People who hear poorly must understand a small robot's voice, so its speaker needs a closed volume of air behind it. Design that enclosure. The datum is the speaker's axis and the front plane of its baffle; depths run backward.

- Baffle: ABS plate 44 x 84 mm with 6 mm corners, 2 mm thick. Locating lips on its back start 1.8 mm inside its edge. The joint must be airtight for life.
- Speaker: 40 mm square, reaching to a depth of 18 mm, 30 mm magnet.
- Air left behind the speaker: at least 55 cm³.
- Four 2.6 mm screws on a 33 mm square pull baffle and speaker against the robot's rear wall. They're driven from the enclosure's side and mustn't leak.
- Two thin leads must get out.
- A motor's mount stands at a depth of 29.5 mm.
- 20,000 a year.

ABS like the baffle lets the two be welded by ultrasound, which seals the joint without a gasket or more screws.

The box follows the baffle's outline, and its 1.6 mm wall fits outside the locating lips. It ends at a depth of 28 mm, 1.5 mm short of the motor's mount. Inside that makes about 40.5 x 80.5 x 24.4 mm. Less the wells and the speaker, some 65 cm³ of air remain.

The screws would pierce the air space, so each has its own well: a tube from the back wall to the baffle, 5.6 mm wide inside. The screw's head rests on a 2 mm floor right behind the baffle, so the clamping force never bends the box.

With a flat rim and flat wells' ends, the box couldn't be relied on to weld airtight: the ultrasound would have nothing to melt first. So they carry a triangular ridge 0.4 mm high and 0.8 mm wide, unbroken along the middle of the rim and in a ring of 5.6 mm diameter round each screw hole. Until it melts, it stands 0.4 mm beyond the joint.

One 3 mm hole in the back passes both leads and is closed with sealant. The outer back edges are rounded by 2 mm, and the walls have draft so that the deep box leaves its mould.

The part in build123d (millimetres):

```python
"""Speaker box. Welded to the baffle, it closes the back of the speaker; the screws go in through four wells."""

import math
from build123d import *

PLATE = 2  # baffle and floors of the wells; also the radius of the outer back edges
RIB, TUBE_WALL = 1.6, 1.4
DRAFT = 0.6
CLEAR = 2.9
ROOT_R = 0.8
SPEAKER_FRAME_PITCH = 33  # between the screw holes, both ways
SPEAKER_SCREWS = [(x * SPEAKER_FRAME_PITCH / 2, y * SPEAKER_FRAME_PITCH / 2) for x in (-1, 1) for y in (-1, 1)]
BOX_H = 44
BOX_W = 84
BOX_DEEP = 28
BOX_R = 6
BOX_WELL = 5.6
RIDGE, RIDGE_RING = 0.4, 5.6  # ridge that the ultrasound melts: its height, half its width; diameter of its rings round the screw holes
FOOT = (Align.CENTER, Align.CENTER, Align.MIN)
HANG = (Align.CENTER, Align.CENTER, Align.MAX)


def tan(degrees):
    return math.tan(math.radians(degrees))


def level(edges, z):
    """Those of the edges that lie at that height."""
    return edges.filter_by(lambda edge: all(abs((edge @ t).Z - z) < 0.01 for t in (0, 0.5, 1)))


def upright(edges):
    """Those that run along the pull."""
    return edges.filter_by(lambda edge: abs((edge @ 1 - edge @ 0).Z) > 0.8 * edge.length)


def eased(feature, root, tip, foot=0, nose=0):
    """The feature with a fillet round its foot, where it stands on a flat face, and with the edges of its tip rounded."""
    with BuildPart() as part:
        add(feature)
        if nose:
            fillet(level(part.edges(), tip), nose)
        if foot:
            with Locations((0, 0, root)):
                ground = Cylinder(200, 1, align=HANG if tip > root else FOOT)
            fillet(level(part.edges(), root).sort_by(SortBy.LENGTH)[:-1], foot)
            add(ground, mode=Mode.SUBTRACT)
    return part.part


def posts(places, d, root, tip, mode=Mode.ADD, draft=DRAFT, foot=0, nose=0, seam=20):
    radii = (d / 2 + abs(tip - root) * tan(draft), d / 2)
    with BuildPart(mode=Mode.PRIVATE) as post:
        with Locations((0, 0, (root + tip) / 2)):
            Cone(*(radii if tip > root else radii[::-1]), abs(tip - root), rotation=(0, 0, seam))
    with Locations(*places):
        add(eased(post.part, root, tip, foot, nose), mode=mode)


def holes(places, d, start, end):
    with Locations(*[(x, y, (start + end) / 2) for x, y in places]):
        Cylinder(d / 2, abs(end - start), mode=Mode.SUBTRACT)


def drafted(outline, root, tip, mode=Mode.ADD, draft=DRAFT, foot=0, nose=0):
    """The outline, as it is at the root, drawn to the tip."""
    with BuildPart() as prism:
        extrude(outline, amount=abs(tip - root), taper=draft)
    add(eased(Pos(0, 0, root) * (prism.part if tip > root else prism.part.mirror(Plane.XY)), root, tip, foot, nose), mode=mode)


def blocks(spans, root, tip, mode=Mode.ADD, r=0, foot=0, nose=0):
    """Ribs, walls and pockets, each (x0, x1, y0, y1)."""
    grown = abs(tip - root) * tan(DRAFT)
    for x0, x1, y0, y1 in spans:
        with BuildSketch() as outline:
            with Locations(((x0 + x1) / 2, (y0 + y1) / 2)):
                Rectangle(abs(x1 - x0) + 2 * grown, abs(y1 - y0) + 2 * grown)
            if r:
                fillet(outline.vertices(), r + grown)
        drafted(outline.sketch, root, tip, mode, foot=foot, nose=nose)


def around(x, y, w, h):
    return x - w / 2, x + w / 2, y - h / 2, y + h / 2


BOX_HOLE, BOX_HOLE_D = (0, -16.3), 3  # for the leads; the sealant that closes it is not drawn


def box_body(inset):
    shrunk = 2 * (inset + (BOX_DEEP - inset - PLATE) * tan(DRAFT))
    blocks([around(0, 0, BOX_H - shrunk, BOX_W - shrunk)], -PLATE, inset - BOX_DEEP, r=BOX_R - shrunk / 2)


with BuildPart() as room:
    box_body(RIB)
    posts(SPEAKER_SCREWS, BOX_WELL + 2 * TUBE_WALL, -BOX_DEEP, -PLATE, Mode.SUBTRACT)
    fillet(upright(room.edges(Select.NEW)).filter_by(GeomType.BSPLINE) + level(room.edges(), RIB - BOX_DEEP), ROOT_R)
ridge_top = 2 * RIDGE - PLATE
with BuildSketch() as rim:  # outer foot of the ridge along the middle of the rim
    RectangleRounded(BOX_H - RIB + 2 * RIDGE, BOX_W - RIB + 2 * RIDGE, BOX_R - RIB / 2 + RIDGE)
with BuildPart() as ridges:  # each body less its mirror image leaves a triangular ridge of half its height
    drafted(rim.sketch, -PLATE, ridge_top, draft=45)
    drafted(rim.sketch, ridge_top, -PLATE, Mode.SUBTRACT, 45)
    posts(SPEAKER_SCREWS, RIDGE_RING - 2 * RIDGE, -PLATE, ridge_top, draft=45)
    posts(SPEAKER_SCREWS, RIDGE_RING - 2 * RIDGE, ridge_top, -PLATE, Mode.SUBTRACT, 45)
with BuildPart() as box:
    box_body(0)
    fillet(box.edges().group_by(Axis.Z)[0], PLATE)
    add(room.part, mode=Mode.SUBTRACT)
    posts(SPEAKER_SCREWS, BOX_WELL, -BOX_DEEP, -2 * PLATE, Mode.SUBTRACT)
    holes(SPEAKER_SCREWS, CLEAR, -PLATE, -2 * PLATE)
    holes([BOX_HOLE], BOX_HOLE_D, -BOX_DEEP, RIB - BOX_DEEP)
    add(ridges.part)  # as moulded; they melt into the joint with the baffle

result = box.part
```
